- Pumping element of a radial piston pump in a portable hydraulic tool. Four are used in each tool, so 12,000 a year.
- All radii are from the motor shaft's axis. The plunger slides in a honed 8 mm H6 bore from 14 to 23.5 mm; a plug closes the wider room beyond it at 27 mm.
- A rolling ring of 24 mm diameter, on an eccentric of 1.5 mm throw, drives it outward. The ring also moves 1.5 mm to either side of the bore's axis.
- An inlet port opens into the bore from 17.5 to 22.5 mm. The first half of the outward stroke must close it, and the second half must deliver.
- A spring 5.6 mm across, between plunger and plug, returns it. It gives 15.6 N when 10.5 mm long, which is wanted at the outer end of the stroke.
- Speed up to 13,000 rpm; delivery pressure up to 300 bar; mineral oil.

Length does the valve timing here. At mid-stroke the foot is 12 mm from the shaft's axis, so a 10.5 mm plunger ends at 22.5 mm, just where the port closes. It then delivers over the last 1.5 mm.

At 300 bar the foot carries 30 × 50.3 = 1,508 N on a line that is only 6.5 mm long as delivery starts, 1.5 mm off centre. Against the 12 mm radius of the ring that gives √(232 × 115,000/(π × 12)) = 840 MPa of contact pressure. I therefore turn it from 100Cr6, harden it through and grind it centreless to 7.99 mm, for a close running fit without a seal. The flat foot is wide enough for the ring's 1.5 mm of side movement.

A 6 mm bore from the outer end houses the spring and brings the mass down to 2.5 g. At 13,000 rpm it needs 0.0025 × 1,361² × 0.0015 = 7 N to follow the ring, and the spring gives 15.6 N. The 3 mm foot sets the spring to its 10.5 mm. Pressure loads the 1 mm wall with 30 × 3/1 = 90 MPa at the port.

CAD program (OpenSCAD, mm):

```openscad
// Plunger. The foot's face is z = 0, 12 mm from the motor shaft's axis at mid-stroke; z points outward.

$fn = 96;

PLUNGER_D = 8;
PLUNGER_L = 10.5;
PLUNGER_FOOT = 3;
PLUNGER_HOLLOW = 6;
PLUNGER_CHAMFER = 0.4;

plunger_r = (PLUNGER_D - 0.01) / 2;

// [radius, z]
PLUNGER_SECTION = [
    [0, 0],
    [plunger_r - PLUNGER_CHAMFER, 0],
    [plunger_r, PLUNGER_CHAMFER],
    [plunger_r, PLUNGER_L],
    [PLUNGER_HOLLOW / 2, PLUNGER_L],
    [PLUNGER_HOLLOW / 2, PLUNGER_FOOT],
    [0, PLUNGER_FOOT]
];

module plunger() {
    rotate_extrude()
        polygon(PLUNGER_SECTION);
}

plunger();
```
